This ring is bonded on the hull and carries the hatch, 20 a year. Heights are from the hull's top face, radii from its axis, angles from the notch in the hull's opening.

- Hull: ASA, 2.5 mm thick; opening radius 220.5, with a notch of radius 6.5 centred at radius 218.5.
- Lid: flat underside at 21 mm. Its spigot hangs 5 mm lower, radius 211.6, with a notch of radius 6.4 centred at radius 213.5, 135°. The lid must not turn.
- Gasket: sponge ring 4 wide, 6 high, mean radius 216, to end up 4.5 high under the lid.
- Turning rim: bore radius 220.5, underside at 9 mm. Six ledges, 14 mm up when locked, pull on you at 25° and every 60°, in slots out to radius 225. Total pull 136 N.

A 420 mm plate, notched at 135°, must pass through. Sun and salt water.

ASA matches the hull, so the bond sees no unlike growth, and it stands sun. The ring is routed from 25 mm sheet and uses all of it: a 5 mm spigot below the hull's top face and 20 mm above.

The spigot, radius 220, leaves a 0.5 mm bond gap and has a lug that fits the hull's notch. A flange out to radius 231 gives the bond its width. It is 8.5 mm high and stays 0.5 mm under the rim.

The coaming's top has a groove 4.6 wide and 3.5 deep for the gasket. Six lugs 6 mm high stand on the coaming's outside, reaching radius 224.4, so nothing pierces the sealed wall. Each takes about 23 N. The bore, radius 212, passes the plate, and a rib in it at 135° keys the lid.

The model, in build123d:

```python
"""Hatch seat."""

import math
from build123d import *

BOW = 45
SEAT_R = 231
SEAT_H = 8.5
SEAT_BORE_R, COAMING_R, COAMING_H, SEAT_DROP = 212, 220, 20, 5
SEAT_LUG_X, SEAT_LUG_R, SEAT_LUG_ROOT_R = 218.5, 6, 8  # clocks the seat in the hull
PORT_SIDE = BOW + 90
SEAT_RIB_X = 213.5  # a rib like that lug, in the bore on the port side, keeps the lid from turning
GASKET_R = 216
GROOVE_W, GROOVE_H = 4.6, 3.5
CATCH_ANGLES = tuple(range(25, 360, 60))  # the bayonet's lugs
CATCH_R, CATCH_TIP_R, CATCH_ROOT_R, CATCH_H = 10, 224.4, 2.5, 6


def polar(r, angle):
    return r * math.cos(math.radians(angle)), r * math.sin(math.radians(angle))


def profile(*corners):
    """A sketch through corners (u, v) or (u, v, radius)."""
    with BuildSketch(mode=Mode.PRIVATE) as sketch:
        with BuildLine():
            Polyline(*[c[:2] for c in corners], close=True)
        make_face()
        for corner in corners:
            if len(corner) > 2:
                fillet(sketch.vertices().sort_by_distance((*corner[:2], 0))[0], corner[2])
    return sketch.sketch


def section(*corners):
    """A half section (r, z) to revolve about z."""
    return Plane.XZ * profile(*corners)


def spigot_outline(play=0):
    with BuildSketch(mode=Mode.PRIVATE) as plan:
        Circle(COAMING_R + play)
        with Locations((SEAT_LUG_X, 0)):
            Circle(SEAT_LUG_R + play)
        fillet([v for v in plan.vertices() if abs(v.Y) > 1], SEAT_LUG_ROOT_R - play)
    return plan.sketch


def mouth_outline(play=0):
    rib = Vector(polar(SEAT_RIB_X, PORT_SIDE))
    with BuildSketch(mode=Mode.PRIVATE) as plan:
        Circle(SEAT_BORE_R - play)
        with Locations(rib):
            Circle(SEAT_LUG_R + play, mode=Mode.SUBTRACT)
        fillet(plan.vertices().sort_by_distance(rib)[:2], SEAT_LUG_ROOT_R - play)
    return plan.sketch


def catch_outline(root=CATCH_ROOT_R):
    with BuildSketch(mode=Mode.PRIVATE) as plan:
        Circle(COAMING_R)
        with PolarLocations(CATCH_TIP_R - CATCH_R, len(CATCH_ANGLES), CATCH_ANGLES[0]):
            Circle(CATCH_R)
        fillet([v for v in plan.vertices() if abs(math.hypot(v.X, v.Y) - COAMING_R) < 0.01 and abs(v.Y) > 1], root)
    return plan.sketch


with BuildPart() as seat:
    revolve(section((0, 0), (SEAT_R, 0), (SEAT_R, SEAT_H), (COAMING_R, SEAT_H), (COAMING_R, COAMING_H - CATCH_H), (0, COAMING_H - CATCH_H)), Axis.Z)
    extrude(catch_outline().moved(Pos(0, 0, COAMING_H)), CATCH_H, dir=(0, 0, -1))
    extrude(spigot_outline(), SEAT_DROP, dir=(0, 0, -1))
    chamfer(seat.faces().sort_by(Axis.Z)[0].edges(), 0.5)
    extrude(mouth_outline(), 2 * COAMING_H, both=True, mode=Mode.SUBTRACT)
    chamfer(seat.faces().sort_by(Axis.Z)[-1].edges(), 0.5)
    with BuildSketch(Plane.XY.offset(COAMING_H)):
        Circle(GASKET_R + GROOVE_W / 2)
        Circle(GASKET_R - GROOVE_W / 2, mode=Mode.SUBTRACT)
    extrude(amount=-GROOVE_H, mode=Mode.SUBTRACT)

result = seat.part
```
